The camera carrier of a pipe crawler hangs between two lifting arms, and on each side this part stands out from the carrier's flank as the pivot on which the arm turns through 63°, in sewage and grit. The flank has an 8 mm hole, 8 mm deep, on the pivot's axis and an M4 thread 10.5 mm below it, while the carrier's top edge runs only 7.3 mm above; the arm is 10 mm thick, its inner face lies 23.5 mm from the flank, and its bush has an 8 mm bore and a 1 mm flange on the inner side. The arm must be kept from sliding off, and loads the pivot with up to 250 N across the axis at the middle of its thickness; 240 are made a year.

The nearby top edge decides the foot: a screw above the pivot would miss the carrier, so the flange is a tongue that reaches down to a single M4 screw. It is turned as a 32 mm disc, 5 mm thick, then milled to 11 mm wide. Upwards it reaches 6.5 mm, inside the 7.3 mm available.

A spigot of 7.96 mm enters the flank by 7.5 mm and places the pivot. The body is 10 mm across up to a shoulder at 22.4 mm. From there a 7.94 mm journal runs for 11.2 mm, which leaves arm and bush flange 0.2 mm of end play. An M5 thread in the end takes a screw and washer that keep the arm on.

The material is 303 stainless. The load acts 28.5 mm from the flank: 250 × 28.5 = 7.1 N·m. Even if the spigot bore all of it, that would be 144 MPa, against a yield of about 240.

The part in CadQuery (millimetres):

```python
"""Rear standoff: z runs outward from the carrier's flank, along the pivot's axis, and x points down."""

import cadquery as cq

BREAK = 0.3
SLIP = 0.04
RUN = 0.06
PITCH = {1.6: 0.35, 2: 0.4, 2.5: 0.45, 3: 0.5, 4: 0.7, 5: 0.8, 6: 1, 8: 1.25, 10: 1.5, 12: 1.5, 16: 1.5}
CLEAR = {1.6: 1.8, 2: 2.4, 2.5: 2.9, 3: 3.4, 4: 4.5, 5: 5.5, 6: 6.6}
REAR_LINK_X, REAR_LINK_T = 59.5, 10
PIVOT_D = 8
PIVOT_SCREW = 10.5
PIVOT_FLANGE = 5
END_PLAY = 0.1
BUSH_FLANGE = 1
HEAD_PILOT = 7.5
CARRIER_HALF = 36


def turned(points):
    """Revolves a half section of (diameter, z) about z."""
    section = cq.Workplane("XZ").polyline([(d / 2, z) for d, z in points]).close()
    return section.revolve(360, (0, 0), (0, 1))


def tapped(z, size, depth):
    pitch = PITCH[size]
    core = round(size - pitch + 0.001, 1)
    bottom = z - depth - 1.6 * pitch
    return turned([(0, z), (size, z), (size, z - depth), (core, z - depth), (core, bottom), (0, bottom - 0.3 * core)])


def pivot(reach, link_t, screw, pilot):
    """A flanged standoff whose journal carries a link's bush."""
    shoulder, end = reach - BUSH_FLANGE - END_PLAY, reach + link_t + END_PLAY
    post = turned([
        (0, -pilot), (PIVOT_D - SLIP, -pilot), (PIVOT_D - SLIP, 0), (10, 0),
        (10, shoulder), (PIVOT_D - RUN, shoulder), (PIVOT_D - RUN, end), (0, end),
    ])
    post = post.faces("<Z or >Z").edges("%CIRCLE").chamfer(BREAK)
    flange = (
        cq.Workplane("XY")
        .moveTo((screw - 1) / 2, 0).slot2D(screw + 1 + 11, 11)
        .moveTo(screw, 0).circle(CLEAR[4] / 2)
        .extrude(PIVOT_FLANGE)
    )
    return post.union(flange).cut(tapped(end, 5, 8.5))


result = pivot(REAR_LINK_X - CARRIER_HALF, REAR_LINK_T, PIVOT_SCREW, HEAD_PILOT)
```
